A CNC rotary table needs its hollow main shaft. Positions run back from the nose face, in mm.
- Faceplate: sits on the nose with a 90 bore, 3 deep, and four M8 screws on a 70 circle.
- Front lip seal: for a 90 shaft, at 4.5 to 12.5.
- Crossed roller bearing: bore 70, width 13, starting at 22; its inner ring is about 84 across and must be clamped.
- Behind it a retainer, worm wheel and brake hub, all with 36 bores, reach to 83.6. Six M6 screws on a 52 circle and two opposite 6 mm dowels on a 48 circle pass through them into the spindle.
- Rear lip seal: for a 30 shaft, at 119.5 to 126.5.
- Bar of 22 must pass right through.
- 67 rpm; 140 N m from the brake, 9.7 kN push, 410 N m tipping.
- Oil inside, coolant at both ends.
- 1,000 a year.

Two seals rub on this shaft and every seat must run true to the others. It is turned from 42CrMo4, nitrided for a hard surface, and ground on all seats, the bearing shoulder and the nose face in one holding.

The bore is 25 mm for 22 mm bar. That leaves only 2.5 mm of wall in the 30 mm tail, which is enough because the tail carries nothing but its seal. Drive and brake torque enter further forward, through two dowels in the rear face of the bearing journal: 140 / (2 × 0.024) = 2.9 kN each, or 103 MPa in shear.

The journal is 12.7 mm long under a 13 mm bearing, so the retainer presses on the ring and not on the spindle. In front, an 80 mm shoulder backs the inner ring and stays clear of the outer one. The M8 holes from the front and M6 holes from the back are blind.

The part in CadQuery (millimetres):

```python
"""Spindle."""

from math import cos, radians, sin
import cadquery as cq

# d, pitch, drill
M6 = (6, 1, 5)
M8 = (8, 1.25, 6.8)
RUN_OUT = 3  # pitches of drilled hole under a blind thread


def polar(r, angle):
    return r * cos(radians(angle)), r * sin(radians(angle))


def circle(d, count, start=0):
    return [polar(d / 2, start + 360 * k / count) for k in range(count)]


REGISTER = 0.02
PULL_UP = 0.3  # gap under a flange that clamps something else
LEAD_IN = 0.8
TABLE_T = 29
TABLE_RECESS = 3
THROUGH_BORE = 25
TABLE_SCREWS = circle(70, 4, 45)
BEARING_D = 70
BEARING_W = 13
BEARING_Y = 48
SPINDLE_Y, HEAD_D, HEAD_L, SHOULDER_D, SEAT_D, SEAT_END, TAIL_D, SPINDLE_L = TABLE_T - TABLE_RECESS, 90, 20, 80, 36, 83, 30, 128
JOURNAL_START = BEARING_Y - SPINDLE_Y
JOURNAL_END = JOURNAL_START + BEARING_W - PULL_UP
WHEEL_SCREWS, DISC_SCREWS = circle(52, 6), circle(48, 6, 30)
PIN_D = 6
PIN_HOLE = 8
WHEEL_PINS = DISC_SCREWS[1::3]


def drill(part, at, d, mouth, end):
    face = cq.Workplane("XY", origin=(0, 0, mouth))
    return part.copyWorkplane(face).pushPoints(at).circle(d / 2).cutBlind(end - mouth)


def tap(part, at, thread, mouth, end):
    d, pitch, core = thread
    way = 1 if end > mouth else -1
    part = drill(part, at, d, mouth, end)
    return drill(part, at, core, mouth, end + way * RUN_OUT * pitch)


spindle = (
    cq.Workplane("XY")
    .circle((HEAD_D - REGISTER) / 2).extrude(HEAD_L)
    .faces("<Z").edges().chamfer(LEAD_IN)
    .faces(">Z").workplane().circle(SHOULDER_D / 2).extrude(JOURNAL_START - HEAD_L)
    .faces(">Z").workplane().circle(BEARING_D / 2).extrude(JOURNAL_END - JOURNAL_START)
    .faces(">Z").edges().chamfer(LEAD_IN)
    .faces(">Z").workplane().circle((SEAT_D - REGISTER) / 2).extrude(SEAT_END - JOURNAL_END)
    .faces(">Z").edges().chamfer(LEAD_IN)
    .faces(">Z").workplane().circle(TAIL_D / 2).extrude(SPINDLE_L - SEAT_END)
    .faces(">Z").edges().chamfer(LEAD_IN)
    .faces(">Z").workplane().hole(THROUGH_BORE)
)
spindle = tap(spindle, TABLE_SCREWS, M8, 0, 13.5)
spindle = tap(spindle, WHEEL_SCREWS, M6, JOURNAL_END, JOURNAL_END - 12.5)
spindle = drill(spindle, WHEEL_PINS, PIN_D, JOURNAL_END, JOURNAL_END - PIN_HOLE - 1)

result = spindle
```
